A filled paper cone is released when this swinging half of its die is pushed open. The origin is the cone's axis, with x outward and z up from the dial. The jaw turns on a 6 mm shoulder screw at (-9, 24), whose 10 mm head starts at z 20. The fixed half has its inner face at x 2.5, from y -14 to 48, and a matching conical bore, 10.1 mm wide at the dial and 11.6 mm at z 22. A spring, 8 mm across, presses toward -x at y 41, z 12, from x -11. To open the jaw, a 14 mm pad moves inward along y -27, z 12, from x 28 to x 8, with up to 68 N. The shop makes 320 a year.

The pad passes beside the cone, so the jaw becomes a lever with a nose at y -31 to -18 that reaches out to x 24. The pad pushes it back 16 mm. With 51 mm from pivot to pad and 24 mm to the cone, the jaw swings about 18° and its bore moves nearly 8 mm.

Acetal runs on the steel pivot without grease and doesn't tear paper. Beside the bore about 12 by 24 mm is left, so 68 N × 27 mm gives only about 3 MPa. The profile is milled from plate.

An 11 mm counterbore, 4.05 mm deep, takes the screw's head. Between that head and the dial the jaw has 0.25 mm of play, so it swings freely. The tail has a 5 mm deep spring pocket. A short face at x 2.5 stops the jaw against the fixed half.

The part in OpenSCAD (millimetres):

```openscad
// Die jaw. The swinging half of a die: the nose reaches out to the ejector, the tail bears on the spring.

$fn = 96;
eps = 0.01;

DIE_H = 24;
DIE_BORE = [10.1, 11.6];  // a 109 mm cone, 5.5 to 12.5 across, stands 14 proud
DIE_PIVOT = [-9, 24];
DIE_SPRING_X = -11;
DIE_SPRING_Y = 41;
DIE_RELIEF = 2.5;  // each half stands back from the axis, so that the open die lets the rim through

function xy(p) = [p[0], p[1]];
function unit(v) = v / norm(v);

// The points of a corner p of radius r, between the corners before and after it.
function rounded(before, p, after, r) =
    let (
        u = unit(before - p),
        v = unit(after - p),
        half = acos(u * v) / 2,
        centre = p + unit(u + v) * r / sin(half),
        from = p + u * r / tan(half) - centre,
        start = atan2(from[1], from[0]),
        sweep = sign(cross(p - before, after - p)) * (180 - 2 * half),
        steps = max(1, ceil(abs(sweep) * $fn / 360))
    )
    [for (i = [0:steps]) centre + r * [cos(start + sweep * i / steps), sin(start + sweep * i / steps)]];

// A sketch through corners [x, y] or [x, y, radius].
module outline(points) {
    n = len(points);
    polygon([
        for (i = [0:n - 1])
            let (p = points[i])
            each len(p) == 3
                ? rounded(xy(points[(i + n - 1) % n]), xy(p), xy(points[(i + 1) % n]), p[2])
                : [p]
    ]);
}

// A hole down from the top face.
module drill(place, d, depth) {
    translate([place[0], place[1], DIE_H - depth])
        cylinder(d = d, h = depth + eps);
}

DIE_SEAT = [[DIE_BORE[0] / 2, 0], [DIE_BORE[1] / 2, DIE_H - 2], [DIE_BORE[1] / 2 + 1.5, DIE_H]];

difference() {
    translate([0, 0, 0.2])
        linear_extrude(DIE_H - 0.2)
            outline([
                [-18, -31, 6], [24, -31, 6.4], [24, -18, 6.4],
                [DIE_RELIEF, -18, 3.5], [DIE_RELIEF, -11], [-DIE_RELIEF, -8, 3.5],
                [-DIE_RELIEF, 12, 6], [0, 18, 6], [0, 26, 4],
                [-6, 33, 4], [-6, 48, 2], [-18, 48, 2]
            ]);

    rotate_extrude()
        polygon([[0, 0], each DIE_SEAT, [DIE_SEAT[2][0], DIE_H + eps], [0, DIE_H + eps]]);

    drill(DIE_PIVOT, 6.05, DIE_H);
    drill(DIE_PIVOT, 11, 4.05);

    translate([DIE_SPRING_X, DIE_SPRING_Y, DIE_H / 2])
        rotate([0, 90, 0])
            cylinder(d = 9, h = 6);
}
```
